The thumb lever of a shifter drives its winding pawl through this piece, which turns on a fixed post. Heights are measured down from a fixed plate above it; angles anticlockwise from above.

- Post: 6.88 mm, ending 6.9 mm down. A 1.5 x 8 mm cross pin, 3.6 mm off the axis and 4.5 mm down, runs in the post's groove and keeps the carrier on.
- Pawl pin: 3 mm riveted tail, 19.5 mm out at 109 degrees. The pawl lies above the carrier.
- Stud of another pawl, which turns on the fixed frame: 3 mm, hanging past the plate's edge to 3.1 mm down. It is 14.5 mm out at 128 degrees, and 16 mm out at 130 degrees when that pawl is lifted.
- Trigger: 1.5 mm plate with a 12.5 mm hole, 1.7 to 3.2 mm down, turning on the carrier.
- Lever plate: 1.5 mm thick with a 12.5 x 6 mm slot at -35 degrees, 10.1 to 11.6 mm down; held by an M4 screw from below.
- Spring hooks: 1 mm wire, 12.4 mm out at 74 degrees; 0.5 mm wire, 23.8 mm out at 111 degrees.
- Stroke: 54 degrees clockwise, from a 6 mm wide tab at -15 degrees, 10.1 to 11.1 mm out below its bend, which starts from the fixed plate 8.6 mm out, to a 2.85 mm pin 15.2 mm out at 254 degrees.
- Torque up to 4800 N mm. 300,000 a year.

Plate, hub and key could be three joined pieces, but all their walls run along one axis. One pressed and sintered steel part therefore does the job, with only the cross-pin hole and the tapped M4 hole drilled before it is hardened.

The 1.5 mm plate has an arm that carries the pawl pin and both spring holes, and an ear that swings between the tab and the fixed pin, so both ends of the stroke are metal stops.

Below it the hub, 12.35 mm across, is the trigger's bearing. Its 7 mm bore runs on the post with 0.12 mm of play and ends 0.3 mm beyond the post's tip.

The hub's end narrows to a tenon 5.9 mm wide, which keys the lever. The tenon is 1.4 mm long, 0.1 mm less than the lever plate, so the screw clamps the plate against the hub's shoulders and not against the tenon.

The part in FreeCAD (millimetres):

```python
"""Carrier. z = 0 is the underside of its plate, 1.6 mm below the fixed plate from which the brief measures, and z points up.
JOURNAL_END and the constants that end in _Z count from a plane 1.5 mm above the brief's."""

import math
import FreeCAD as App
import Part
from FreeCAD import Vector

PLAY, FLOAT = 0.1, 0.3  # comes off each shaft; room at the ends and sides of what turns
PLATE, SUPPORT_T = 1.5, 1
CARRIER_Z = -3.1
CORE_Z = -13.1
JOURNAL_D = 7
JOURNAL_END = -8.4
KEEPER_D = 1.5
KEEPER_Y = 3.6
KEEPER_Z = -6
HUB_D = 12.5
TENON = 6
TAB_ANGLE, TAB_R, TAB_W = -15, 10.1, 6  # bent down from the support plate: it anchors both return springs, and both levers rest on it
PIN_R = 15.2
PIN_ANGLES = (161, 254)
PIN_D = 3
HARD_PLAY = 0.15  # comes off the frame pins and the carrier's hub: they and what turns on them are hardened, and not ground
SPRING_HOLE = 1.5
SCREW_D = 4
STEP = 36
OVERTRAVEL = 5
LOST_MOTION = 13
FIRST_TOOTH = 48
FEED_R = 19.5
FEED_REACH = 48
FEED_EYE = 3.6
STUD_R = 14.5
STUD_ANGLES = (128, 211)
STROKE = LOST_MOTION + STEP + OVERTRAVEL
NOSE_ANGLE = FIRST_TOOTH + LOST_MOTION
FEED_ANGLE = NOSE_ANGLE + FEED_REACH
LEVER_ANGLE = -35


def polar(radius, angle, aside=0):
    c, s = math.cos(math.radians(angle)), math.sin(math.radians(angle))
    return Vector(radius * c - aside * s, radius * s + aside * c, 0)


def half_angle(radius):
    """Half of what a round of this radius on a frame pin covers, seen from the post."""
    return math.degrees(math.asin(radius / PIN_R))


CENTRE = Vector(0, 0, 0)
FEED_AT = polar(FEED_R, FEED_ANGLE)


def hook_hole(at, wire, radius, angle, leg, d=SPRING_HOLE):
    """The middle of the hole on whose wall a spring's hook presses; the leg leaves the coil at this angle."""
    hook = polar(radius, angle, leg)
    way = Vector(0, 0, 1).cross(hook)
    way.normalize()
    return at + hook + way * math.copysign((d - wire) / 2, leg)


def belt(*wheels):
    """The outline of a belt that runs anticlockwise round wheels (centre, radius); a negative radius makes a hollow."""
    pairs = list(zip(wheels, wheels[1:] + wheels[:1]))
    normals = []
    for (a, ra), (b, rb) in pairs:
        run = b - a
        normals.append(math.degrees(math.atan2(run.y, run.x) - math.acos(round((ra - rb) / run.Length, 12))))
    start = wheels[0][0] + polar(wheels[0][1], normals[-1])
    edges = []
    for k, ((a, ra), (b, rb)) in enumerate(pairs):
        turn = (normals[k] - normals[k - 1]) % 360 - 360 * (ra < 0)
        leaves, lands = a + polar(ra, normals[k]), b + polar(rb, normals[k])
        edges.append(Part.Arc(start, a + polar(ra, normals[k] - turn / 2), leaves).toShape())
        edges.append(Part.LineSegment(leaves, lands).toShape())
        start = lands
    return Part.Wire(edges)


TAB_BEND = 1.5 * SUPPORT_T
TAB_ROOT = TAB_R - TAB_BEND


def by_tab(along, aside):
    return polar(along, TAB_ANGLE, aside)


BORE_FLOOR, TENON_END = JOURNAL_END - FLOAT - CARRIER_Z, CORE_Z + PLAY - CARRIER_Z


def carrier_body():
    """The carrier as sintered. Its ear swings from the tab to a frame pin; the lever's core is keyed by the tenon and clamped on its shoulders."""
    disc, stop = TAB_ROOT, PIN_ANGLES[1] + half_angle((PIN_D - HARD_PLAY) / 2) + STROKE
    holes = [
        hook_hole(CENTRE, 1, 12.3, TAB_ANGLE - 985, -1.2),  # lever spring
        hook_hole(FEED_AT, 0.5, 2.4, 175, -3.6),  # feed spring
    ]
    outline = belt(
        (CENTRE, disc),
        (polar(disc + 1.55, TAB_ANGLE + STROKE + 15), -1.5),
        *[(hole, 2.3) for hole in holes],
        (FEED_AT, FEED_EYE),
        (polar(STUD_R, STUD_ANGLES[0] + 3), -3),
        (CENTRE, disc),
        (polar(PIN_R - 0.3, stop, -5), -5),
        (polar(PIN_R + 0.6, stop, 1), 1),
        (by_tab(PIN_R - 1, -TAB_W / 2 - 1), 1),
        (by_tab(disc + 0.2, 0.5 - TAB_W / 2), -0.5),
    )
    plate = Part.Face(outline).extrude(Vector(0, 0, PLATE))
    for hole in holes:
        plate = plate.cut(Part.makeCylinder(SPRING_HOLE / 2, PLATE, hole))
    plate = plate.cut(Part.makeCylinder(PIN_D / 2, PLATE, FEED_AT))

    # the hub runs down to the tenon's end, and a shoulder is cut on each side of the tenon
    hub = Part.makeCylinder((HUB_D - HARD_PLAY) / 2, -TENON_END, Vector(0, 0, TENON_END))
    shoulder_z = CORE_Z + PLATE - CARRIER_Z
    for angle in (LEVER_ANGLE, LEVER_ANGLE + 180):
        beside = Part.makeBox(
            2 * HUB_D, HUB_D, shoulder_z - TENON_END, Vector(-HUB_D, (TENON - PLAY) / 2, TENON_END)
        )
        beside.rotate(CENTRE, Vector(0, 0, 1), angle)
        hub = hub.cut(beside)

    bore = Part.makeCylinder(JOURNAL_D / 2, PLATE - BORE_FLOOR, Vector(0, 0, BORE_FLOOR))
    return plate.fuse(hub).cut(bore)


screw_hole = Part.makeCylinder(SCREW_D / 2, PLATE - TENON_END + 1, Vector(0, 0, TENON_END - 1))
keeper_hole = Part.makeCylinder(
    KEEPER_D / 2, 2 * HUB_D, Vector(-HUB_D, KEEPER_Y, KEEPER_Z - CARRIER_Z), Vector(1, 0, 0)
)

result = carrier_body().cut(screw_hole).cut(keeper_hole)
Part.show(result)
```
